This bar hangs under the left edge of a microscope stage's moving plate and closes a row of 3 mm balls against the fixed base, whose face is 1 mm away. The balls run on triangular wires with 1.1 mm legs, 141 mm long, two in each part; 2 x 6 mm pins stop the wires' ends. The row's centre lies 4.75 mm below the plate, and the stand's surface 8 mm below it. Taking the bar's inner face and mid-length as datum, the plate has M4 threads 15 mm out at ±22.5 and ±67.5 mm, and 90° conical seats 14.6 mm out at 0 and ±58 mm. The plate's edge is 25 mm out and 155 mm long. The row carries 50 N down or 10 N up, and its play must be adjustable from below. Yearly need: 1,000.

The bar has to hold its balls in both directions and be pushed against them during assembly. I mill it from 6061-T6, 25 x 155 x 7.5 mm, which leaves 0.5 mm above the stand.

The groove follows from the ball and the wire. Its height is 3 × cos 45° + 1.1 = 3.22 mm, and its depth is (3.22 − 1)/2 = 1.11 mm. A 20 mm keyseat cutter runs out just inside both ends. A reamed hole at each end of the groove takes a stop pin.

Four 4.5 mm holes, counterbored from below, let the bar shift 0.25 mm either way on its M4 screws. Three M3 threads stand 15 mm out, 0.4 mm further than the conical seats. Cone-point screws in them bear on one flank of each seat and drive the bar toward the balls, 0.5 mm a turn. The M4 screws then lock it.

The part in OpenSCAD (millimetres):

```openscad
// Left guide.

$fn = 96;

WIDTH = 180;
DEPTH = 155;
CORNER = 2.5;
CLEAR = 4.5;
PAN = [8.5, 3.5];  // counterbore and its depth
PIN_D = 2;
PIN_L = 6;
BALL_D = 3;
WIRE_LEG = 1.1;
GAP = 1;
GROOVE_H = BALL_D * cos(45) + WIRE_LEG;
GROOVE_DEPTH = (GROOVE_H - GAP) / 2;
DISC_D = 20;  // the keyseat cutter, which runs out at the grooves' ends
Y_GROOVE_L = DEPTH - 12;
STOP_PIN_DEPTH = PIN_L + 1;
PRELOAD_AT = [-58, 0, 58];
Y_ROW_Z = 3.25;
BASE_W = 128;
Y_GUIDE_X = BASE_W / 2 + GAP;
Y_GUIDE_Z = 0.5;
MID_Z = 8;
Y_GUIDE_W = WIDTH / 2 - Y_GUIDE_X;
Y_GUIDE_T = MID_Z - Y_GUIDE_Z;
GUIDE_SCREW_X = 80;
GUIDE_SCREWS = [-67.5, -22.5, 22.5, 67.5];
eps = 0.01;


// A through hole, counterbored from below.
module counterbored() {
    translate([0, 0, -eps]) {
        cylinder(d = CLEAR, h = Y_GUIDE_T + 2 * eps);
        cylinder(d = PAN[0], h = PAN[1] + eps);
    }
}

// A blind hole for a pin, drilled a little deeper.
module reamed(depth) {
    translate([0, 0, -eps]) {
        cylinder(d = PIN_D, h = depth + eps);
        cylinder(r = PIN_D / 2 - 0.1, h = depth + 0.5 + eps);
    }
}

// What a disc cutter takes out along a straight line in y.
module disc_cut(length, width) {
    hull()
        for (y = [-length / 2, length / 2])
            translate([0, y, 0])
                cylinder(d = DISC_D, h = width, center = true);
}

// A groove in the face on x = 0, with the holes for its stop pins.
module race_groove(length) {
    translate([GROOVE_DEPTH - DISC_D / 2, 0, 0])
        disc_cut(length, GROOVE_H);
    for (y = [-length / 2, length / 2])
        translate([0, y, 0])
            rotate([0, 90, 0])
                reamed(STOP_PIN_DEPTH);
}

module outline() {
    hull() {
        translate([0, -DEPTH / 2])
            square([Y_GUIDE_W - CORNER, DEPTH]);
        for (side = [-1, 1])
            translate([Y_GUIDE_W - CORNER, side * (DEPTH / 2 - CORNER)])
                circle(r = CORNER);
    }
}

// Its grooved face lies on x = 0.
module y_guide() {
    difference() {
        linear_extrude(height = Y_GUIDE_T)
            outline();
        translate([0, 0, Y_ROW_Z - Y_GUIDE_Z])
            race_groove(Y_GROOVE_L);
        for (y = GUIDE_SCREWS)
            translate([GUIDE_SCREW_X - Y_GUIDE_X, y, 0])
                counterbored();
    }
}


difference() {
    y_guide();
    for (y = PRELOAD_AT)
        translate([GUIDE_SCREW_X - Y_GUIDE_X, y, -eps])
            cylinder(r = 1.5, h = Y_GUIDE_T + 2 * eps);  // M3
}
```
